- Fixed seat under the base bearing of a small robot arm; it also carries the base servo.
- Datum: arm deck's top, z = 0, on the arm's axis.
- Arm deck: 1.9 thick, hole 50, with a notch for a 2 mm dowel at radius 27.5, at 90°.
- Bearing 6808 (40 × 52 × 7): outer ring's lower face at z = 3; only that ring may be touched.
- A housing with a 60 mm bore surrounds the foot.
- Turning inside: diameter 43 down to z = −2.3, diameter 24 down to −3.9, diameter 20 to −6.4.
- Servo plate: upper face at z = −7.5, 4 mm holes at radius 15.75, at −90, 0 and 90°.
- Loads: 1.7 kN clamping through the outer ring, 3.3 N m tilt, 3.4 N m servo torque.
- Indoors; 1,000 a year.

Bearing seat, deck spigot and servo face must share one axis, so this is a turned piece. It is 6061-T6, left bright so that the fits keep their size.

A flange 59.9 mm across stands 3 mm above the deck. Its face is recessed 0.5 mm inside diameter 49.5, so only the outer ring touches: about 150 mm² net of the ring's chamfer, or 11 MPa at 1.7 kN. A 49.85 mm spigot, 5 mm long, centres it in the deck.

Below, a 38 mm boss reaches the servo plate at −7.5. Inside, a 44.5 mm bore goes down to z = −3, which clears the turning parts by 0.7 mm; a 25 mm bore goes on through. The three M3 threads lie midway in the boss's wall.

A 1.98 mm hole grips the dowel. At 3.4 N m it would see 124 N, though friction under the clamped flange takes the torque first.

CAD program (CadQuery, mm):

```python
"""Bearing foot. It stands on the arm deck inside the housing, bears the bearing's outer ring, and carries the base servo."""

import math
import cadquery as cq

BEARING_W = 7
INNER_SHOULDER = 43
OUTER_SHOULDER = 49.5
HOUSING_TOP = 12
LEAD_IN = 0.5
HOUSING_LIP = 2
FOOT_PILOT = 60
ARM_DECK_HOLE = 50
BEARING_TOP = HOUSING_TOP - HOUSING_LIP
BEARING_Z = BEARING_TOP - BEARING_W
FOOT_D, FOOT_SPIGOT, FOOT_BOSS = FOOT_PILOT - 0.1, (ARM_DECK_HOLE - 0.15, 5), (38, 7.5)  # diameter and length: in the arm deck, and down to the servo plate
FOOT_BORES = [(OUTER_SHOULDER, BEARING_Z - 0.5), (INNER_SHOULDER + 1.5, -3), (25, -FOOT_BOSS[1])]  # diameter and floor
DOWEL_Y = 27.5
DOWEL_HOLE = 1.98
SERVO_PLATE_SCREW_R = 15.75


def polar(radius, degrees):
    return radius * math.cos(math.radians(degrees)), radius * math.sin(math.radians(degrees))


def servo_plate_screws():
    return [polar(SERVO_PLATE_SCREW_R, a) for a in (-90, 0, 90)]


foot = cq.Workplane("XY").circle(FOOT_D / 2).extrude(BEARING_Z).faces(">Z").edges().chamfer(LEAD_IN)
for diameter, length in (FOOT_SPIGOT, FOOT_BOSS):
    foot = foot.union(cq.Workplane("XY").circle(diameter / 2).extrude(-length).faces("<Z").edges().chamfer(LEAD_IN))
for diameter, floor in FOOT_BORES:
    foot = foot.cut(cq.Workplane("XY", origin=(0, 0, floor)).circle(diameter / 2).extrude(BEARING_Z - floor))
foot = (
    foot.faces(">Z")
    .workplane(origin=(0, 0, BEARING_Z))
    .pushPoints([(0, DOWEL_Y)])
    .hole(DOWEL_HOLE)
    .pushPoints(servo_plate_screws())
    .hole(3)  # M3
)

result = foot
```
